Second compound gear of a four-stage servo train. It turns on a fixed 0.8 mm pin that rises from a fixed hood, 5.0 mm across, so the gear has to live round and above that hood. Heights in mm from its lower face:

- hood top 2.6, with a 2.2 thrust nose at 2.8; upper thrust face 6.8;
- driving pinion: 9 teeth, module 0.3, 22.5°, shift +0.35, 6.0 from the pin, heights −0.3 to 0.9, step 3.444:1;
- driven wheel: 26 teeth, module 0.35, 22.5°, shift −0.1, on the same neighbouring axis, heights 4.8 to 6.6, tip diameter 9.66, step 3.25:1;
- between heights 1.2 and 4.8 that axis also carries teeth 4.67 across.

It receives 31 N mm at stall and turns at about 1,080 rpm in grease. 300,000 are needed each year.

The hood fills the place where a normal hub would be, so the gear is a cup. A 31-tooth ring, 0.9 mm thick, sits at its mouth, and the pinion stands on its roof. The cup's 5.3 mm bore clears the hood by 0.15 mm a side. Its 0.8 mm wall makes it 6.9 mm outside, which passes the neighbouring teeth by 0.2 mm.

The ring is driven below the pin's free length, with about 31 / 4.3 = 7 N. The bore above is therefore as long as the thrust faces allow, 3.85 mm, to resist tilting. It is 0.83 mm across.

The 8-tooth pinion pushes with 31 / 1.29 = 24 N. That is too much for unfilled acetal at these sizes, so the gear is injection moulded in PA6-GF30. A 3.8 mm neck carries the pinion up to the driven wheel, and a 0.6 mm radius eases the cup's outer edge.

The model, in FreeCAD:

```python
"""Gear 2. On the short pin: a toothed ring, a cup that covers the hood, and a tall pinion"""

from math import acos, cos, degrees, pi, radians, sin, tan

import FreeCAD as App
import Part
from FreeCAD import Vector

SHOULDER = 25.8
WALL = 0.8
RIB = 0.8
BORE_PLAY = 0.03
END_FLOAT, GAP = 0.15, 0.3  # whole end float on each axis, and room between wheels that pass: 0.12 of it is left at the worst
LEAD_IN = 0.3
ROOF = SHOULDER - WALL
STAGES = [(0.3, 7, 33, 0.8), (0.3, 9, 31, 0.9), (0.35, 8, 26, 1.8), (0.45, 8, 25, 3.3)]
PRESSURE_ANGLES, BACKLASH = (20, 22.5, 22.5, 22.5), 0.045
PINION_FORMS = [(0.6, 2.92, 1.96), (0.35, 3.44, 2.48), (0.25, 3.65, 2.56), (0.2, 4.67, 3.31)]
WHEEL_FORMS = [(-0.6, 10.16, 9.32), (-0.35, 9.66, 8.72), (-0.1, 9.66, 8.55), (-0.26, 11.76, 10.45)]
FACES = [stage[3] for stage in STAGES]
GEAR1_Z = 17.1
GEAR2_Z = GEAR1_Z + FACES[0] + GAP
OUTPUT_Z = GEAR2_Z + FACES[1] + GAP
WHEEL3_Z = OUTPUT_Z + FACES[3] + GAP
SIDE_FLOAT = END_FLOAT / 2
GEAR2_TOP = ROOF - SIDE_FLOAT
SHORT_PIN_D = 0.8
HOOD_THRUST = 21.0
CUP_BORE, CUP_R, CUP_WELL_D, CUP_WELL_DEPTH, NECK_D = 5.3, 0.6, 7.3, 0.25, 3.8  # gear 2 covers the hood
CUP_DEPTH = HOOD_THRUST + SIDE_FLOAT - GEAR2_Z


def polar(radius, angle):
    return Vector(radius * cos(angle), radius * sin(angle), 0)


def spline(points):
    curve = Part.BSplineCurve()
    curve.interpolate(points)
    return curve.toShape()


def involute_teeth(module, teeth, pressure_angle, shift, tip_d, form_d):
    """Outline of a spur gear with a tooth on +X and half of the mesh's backlash; each root is one arc, tangent to both flanks."""
    alpha, step = radians(pressure_angle), 2 * pi / teeth
    base, tip, foot = module * teeth / 2 * cos(alpha), tip_d / 2, form_d / 2
    at_base = (pi / 2 + 2 * shift * tan(alpha) - BACKLASH / module / 2) / teeth + tan(alpha) - alpha
    start = max(base, foot)
    radii = [start + (tip - start) * (k / 5) ** 1.5 for k in range(6)]
    flank = [(r, at_base - tan(acos(base / r)) + acos(base / r)) for r in radii]
    half_gap = step / 2 - flank[0][1]
    turn = pi / 2 - half_gap - acos(base / start)  # from the root's chord to the flank
    root = foot * (cos(half_gap) - sin(half_gap) * tan(turn / 2))  # radius at the middle of the root
    edges = []
    for k in range(teeth):
        rising, falling = ([polar(r, k * step + side * a) for r, a in flank] for side in (-1, 1))
        before, after, beyond = (polar(foot, k * step + a) for a in (-flank[0][1], flank[0][1], step - flank[0][1]))
        if foot < base:  # the flank is radial inside the base circle
            edges.append(Part.LineSegment(before, rising[0]).toShape())
        edges.append(spline(rising))
        edges.append(Part.Arc(rising[-1], polar(tip, k * step), falling[-1]).toShape())
        edges.append(spline(falling[::-1]))
        if foot < base:
            edges.append(Part.LineSegment(falling[0], after).toShape())
        edges.append(Part.Arc(after, polar(root, (k + 0.5) * step), beyond).toShape())
    return Part.Face(Part.Wire(edges))


def pinion_teeth(stage):
    module, teeth, _, _ = STAGES[stage]
    return involute_teeth(module, teeth, PRESSURE_ANGLES[stage], *PINION_FORMS[stage])


def wheel_teeth(stage):
    """Turned so that a gap faces the pinion's tooth."""
    module, _, teeth, _ = STAGES[stage]
    outline = involute_teeth(module, teeth, PRESSURE_ANGLES[stage], *WHEEL_FORMS[stage])
    return outline.rotated(Vector(0, 0, 0), Vector(0, 0, 1), degrees(pi + pi / teeth))


def seat(diameter, depth):
    """A bore with its lead-in: mouth on z = 0, floor below."""
    bore = Part.makeCylinder(diameter / 2, depth, Vector(0, 0, -depth))
    lead_in = Part.makeCone(diameter / 2, diameter / 2 + LEAD_IN, LEAD_IN, Vector(0, 0, -LEAD_IN))
    return bore.fuse(lead_in)


height, neck = GEAR2_TOP - GEAR2_Z, WHEEL3_Z - GAP - GEAR2_Z

wheel = wheel_teeth(1).extrude(Vector(0, 0, FACES[1]))
cup = Part.makeCylinder(CUP_BORE / 2 + RIB, CUP_DEPTH + RIB)
cup = cup.makeFillet(CUP_R, [e for e in cup.Edges if e.CenterOfMass.z > CUP_DEPTH])
collar = Part.makeCylinder(NECK_D / 2, neck)
pinion = pinion_teeth(2).translated(Vector(0, 0, neck)).extrude(Vector(0, 0, height - neck))
gear = wheel.fuse(cup).fuse(collar).fuse(pinion).removeSplitter()

gear = gear.cut(Part.makeCylinder(CUP_BORE / 2, CUP_DEPTH))
gear = gear.cut(Part.makeCone(CUP_WELL_D / 2, CUP_WELL_D / 2 - CUP_WELL_DEPTH / 2, CUP_WELL_DEPTH))
pin_seat = seat(SHORT_PIN_D + BORE_PLAY, height - CUP_DEPTH)
pin_seat.Placement = App.Placement(Vector(0, 0, CUP_DEPTH), App.Rotation(Vector(1, 0, 0), 180))
gear = gear.cut(pin_seat)

result = gear.removeSplitter()
Part.show(result)
```
